Closing the rear of a small underwater camera module, this cover turns with it inside a fork whose cheeks stand 25 mm either side of centre and whose throat ends 51 mm behind the tilt axis. The module's flat joint face lies 18 mm behind that axis and carries an O-ring on a rounded 35 x 50 mm path and M2.5 threads at 10 mm across and 30.5 mm up and down from centre; two camera screw heads project 2 mm from it, 16 mm above and below centre, and wiring needs some slack behind them. The joint must hold at 10 m depth and come apart for service; 120 a year.

The cover must clear a curved path, press evenly on an O-ring and survive knocks. It is milled from 6061-T6 and anodised like any wetted aluminium.

- Its outside is part of a cylinder of 48 mm radius about the tilt axis, so the 3 mm gap to the throat stays constant at any angle.
- It is 48 mm wide, which leaves 1 mm to each cheek. Its curved edges are rounded to 10 mm.
- A cavity of 31 x 46 mm, 19 mm deep, clears the screw heads and takes the loose wiring. It ends inside the O-ring's path, so the ring bears on an unbroken flat.
- The thinnest wall, at the cavity's corners, is about 4 mm, and the middle is 11 mm, far more than 0.1 MPa of water asks.
- Four screws sit in deep counterbores with 6 mm of metal under each head. No head stands out into the gap.

The part in build123d (millimetres):

```python
"""Tilt back."""

import math
from build123d import *

CLEAR = {2: 2.4, 2.5: 2.9, 3: 3.4, 4: 4.5, 5: 5.5, 6: 6.6, 8: 9}
COUNTERBORE = {2.5: 5, 3: 6, 4: 8, 5: 9.5}


def mirrored(*points):
    """Each point, and its image across the first coordinate."""
    return [(s * a, b) for a, b in points for s in (-1, 1)]


BALL_R = 48
BALL_HALF = 24
BALL_EDGE = 10
BALL_SEAMS = (-22, 18)
BALL_ROOM = (31, 46)
BALL_SCREWS = mirrored((10, 30.5), (10, -30.5))
CUT = Mode.SUBTRACT
WAYS = {"+x": (0, 90, 0), "-x": (0, -90, 0), "+y": (-90, 0, 0), "-y": (90, 0, 0), "+z": (0, 0, 0), "-z": (180, 0, 0)}


def point(axis, level, a, b):
    return {"x": (level, a, b), "y": (a, level, b), "z": (a, b, level)}[axis]


def spot(way, level, a=0, b=0):
    """A place on the face at that level, with its z pointing out of the face."""
    return Pos(point(way[1], level, a, b)) * Rot(*WAYS[way])


def spots(way, level, points):
    return [spot(way, level, a, b) for a, b in points]


def outline(corners):
    """A sketch through corners (a, b); a third number rounds the corner, or chamfers it if negative."""
    points, edges, ends = [Vector(*c[:2]) for c in corners], [], []
    for k, (p, c) in enumerate(zip(points, corners)):
        size, back, on = c[2] if len(c) > 2 else 0, (points[k - 1] - p).normalized(), (points[(k + 1) % len(points)] - p).normalized()
        half = math.radians(back.get_angle(on)) / 2
        step = size / math.tan(half) if size > 0 else -size
        ends.append((p + back * step, p + on * step))
        if size > 0:
            edges.append(Edge.make_three_point_arc(ends[-1][0], p + (back + on).normalized() * (size / math.sin(half) - size), ends[-1][1]))
        elif size:
            edges.append(Edge.make_line(*ends[-1]))
    edges += [Edge.make_line(ends[k - 1][1], ends[k][0]) for k in range(len(ends))]
    face = Face(Wire(edges))
    return Sketch([face if face.normal_at().Z > 0 else -face])


def rect(a0, a1, b0, b1, r=0):
    return outline([(a0, b0, r), (a1, b0, r), (a1, b1, r), (a0, b1, r)])


def centred(w, h, r=0, at=(0, 0)):
    return rect(at[0] - w / 2, at[0] + w / 2, at[1] - h / 2, at[1] + h / 2, r)


def circles(d, points=((0, 0),)):
    return Sketch([Face(Wire.make_circle(d / 2, Plane(origin=(a, b, 0)))) for a, b in points])


def plane(axis, level):
    return {"x": Plane.YZ.offset(level), "y": Plane.XZ.offset(-level), "z": Plane.XY.offset(level)}[axis]


def prism(axis, start, end, sketch, mode=Mode.ADD):
    """Extrudes a sketch along an axis; its coordinates are the other two, in the order x, y, z."""
    return extrude(plane(axis, start) * sketch, abs(end - start), dir=point(axis, end - start, 0, 0), mode=mode)


def holes(places, wall):
    """Cuts a round hole at each place; its wall (radius, z) runs from the bottom to the mouth."""
    tool = Solid.revolve((Plane.XZ * outline([(0, wall[0][1]), *wall, (0, wall[-1][1])])).faces()[0], 360, Axis.Z)
    with Locations(*places):
        add(tool, mode=CUT)


def counterbored(places, m, depth, room):
    """A clearance hole below the places, and room for the head above them."""
    holes(places, [(CLEAR[m] / 2, -depth), (CLEAR[m] / 2, 0), (COUNTERBORE[m] / 2, 0), (COUNTERBORE[m] / 2, room)])


def ball_slice(x0, x1):
    with BuildPart() as p:
        prism("y", -BALL_HALF, BALL_HALF, circles(2 * BALL_R))
        fillet(p.edges().filter_by(GeomType.CIRCLE), BALL_EDGE)
        prism("x", x0, x1, centred(120, 120), Mode.INTERSECT)
    return p.part


with BuildPart() as p:
    add(ball_slice(BALL_SEAMS[1], BALL_R + 1))
    prism("x", BALL_SEAMS[1], BALL_SEAMS[1] + 19, centred(*BALL_ROOM, 5.5), CUT)
    counterbored(spots("+x", BALL_SEAMS[1] + 6, BALL_SCREWS), 2.5, 6, 20)

result = p.part
```
